Our cooking machine's touch display hangs in front of a flat steel bracket, and this part joins the two. Annual need: 400.

Datum: machine centre, front panel, counter. The bracket's front face is upright at y 148 and has screw holes for M4 at x ±63, z 434 and 474; the screws come from behind. The display's flat back leans 15° from upright, its lower edge toward the cook. Its middle lies at y 86, z 464. It takes four M4 screws on a 75 mm square, put in from behind, and its cable leaves at the centre through a 21 mm grommet.

The display weighs about 2 kg with its centre of mass some 86 mm ahead of the bracket, and gets pressed all day. Steam and grease reach this place.

The display's weight gives 20 N × 86 mm = 1.7 N m at the bracket. With screws 40 mm apart, the upper pair pulls with 43 N. Stiffness under a finger matters more than strength.

One piece of 2 mm 304, laser-cut and bent, makes a back plate, two cheeks and two feet. The plate is 100 mm wide and 92 high, so it surrounds the 75 mm screw square. The cheeks stand on edge to the load and are 60 mm high at the bracket. Their slanted outline sets the 15° lean, so every bend is a plain right angle.

The feet turn outward to the screws at x ±63, and hold self-clinching M4 nuts. A 26 mm hole in the plate clears the grommet. Between the cheeks the arm is open above and below, so the display's screws can be reached.

The part in CadQuery (millimetres):

```python
"""Screen arm."""

from math import sqrt
import cadquery as cq

CLEAR = {3: 3.4, 4: 4.5, 5: 5.5, 6: 6.6, 8: 9}  # clearance holes by thread
CLINCH = {4: (5.4, 7.9, 2), 6: (8.7, 11, 4)}  # self-clinching nuts by thread: shank, body, height
SMALL_GROMMET = 16
HOOD_Y = 148
ARM_X, ARM_T, ARM_ZS = 50, 2, (424, 484)
ARM_SCREWS = [(s * 63, z) for s in (-1, 1) for z in (434, 474)]
SCREEN_T = 50
SCREEN_LEAN = 15
SCREEN = cq.Location((0, 37.5, 477), (90 - SCREEN_LEAN, 0, 0))  # middle of the bezel's face
VESA = [(a * 37.5, b * 37.5) for a in (-1, 1) for b in (-1, 1)]  # VESA 75


def bend(work, centre, r, start, mid, end):
    """Draws a quarter bend about the centre; start is where the pen already stands."""
    c = r * sqrt(0.5)
    return work.threePointArc(
        (centre[0] + mid[0] * c, centre[1] + mid[1] * c),
        (centre[0] + end[0] * r, centre[1] + end[1] * r),
    )


back = cq.Plane(SCREEN * cq.Location((0, 0, -SCREEN_T - ARM_T)))
x, half = ARM_X - 2 * ARM_T, 46
inner, outer = ARM_T, 2 * ARM_T  # bend radii
c = sqrt(0.5)

# half of the back, with its bend
arm = (
    cq.Workplane(cq.Plane(origin=back.origin, xDir=back.xDir, normal=back.yDir))
    .moveTo(0, -ARM_T)
    .lineTo(x, -ARM_T)
    .threePointArc((x + outer * c, inner - outer * c), (x + outer, inner))
    .lineTo(x + inner, inner)
    .threePointArc((x + inner * c, inner - inner * c), (x, 0))
    .lineTo(0, 0)
    .close()
    .extrude(half, both=True)
)

# cheek
foot = [back.toWorldCoords((ARM_X - ARM_T, y, -inner)) for y in (half, -half)]
root_y = HOOD_Y - outer
cheek = (
    cq.Workplane("YZ", origin=(ARM_X - ARM_T, 0, 0))
    .polyline([(p.y, p.z) for p in foot] + [(root_y, z) for z in ARM_ZS])
    .close()
    .extrude(ARM_T)
)

# flange against the hood
bend_x = ARM_X + inner
flange = (
    cq.Workplane("XY", origin=(0, 0, ARM_ZS[0]))
    .moveTo(ARM_X - ARM_T, root_y)
    .threePointArc((bend_x - outer * c, root_y + outer * c), (bend_x, HOOD_Y))
    .lineTo(bend_x + 20, HOOD_Y)
    .lineTo(bend_x + 20, HOOD_Y - ARM_T)
    .lineTo(bend_x, HOOD_Y - ARM_T)
    .threePointArc((bend_x - inner * c, root_y + inner * c), (ARM_X, root_y))
    .close()
    .extrude(ARM_ZS[1] - ARM_ZS[0])
)

arm = arm.union(cheek).union(flange).mirror("YZ", union=True)

# holes
arm = (
    arm.cut(cq.Workplane(back).pushPoints(VESA).circle(CLEAR[4] / 2).extrude(5, both=True))
    .cut(
        cq.Workplane("XZ", origin=(0, HOOD_Y, 0))
        .pushPoints(ARM_SCREWS)
        .circle(CLINCH[4][0] / 2)
        .extrude(5, both=True)
    )
    .cut(cq.Workplane(back).circle((SMALL_GROMMET + 10) / 2).extrude(5, both=True))
    .clean()
)

result = arm
```
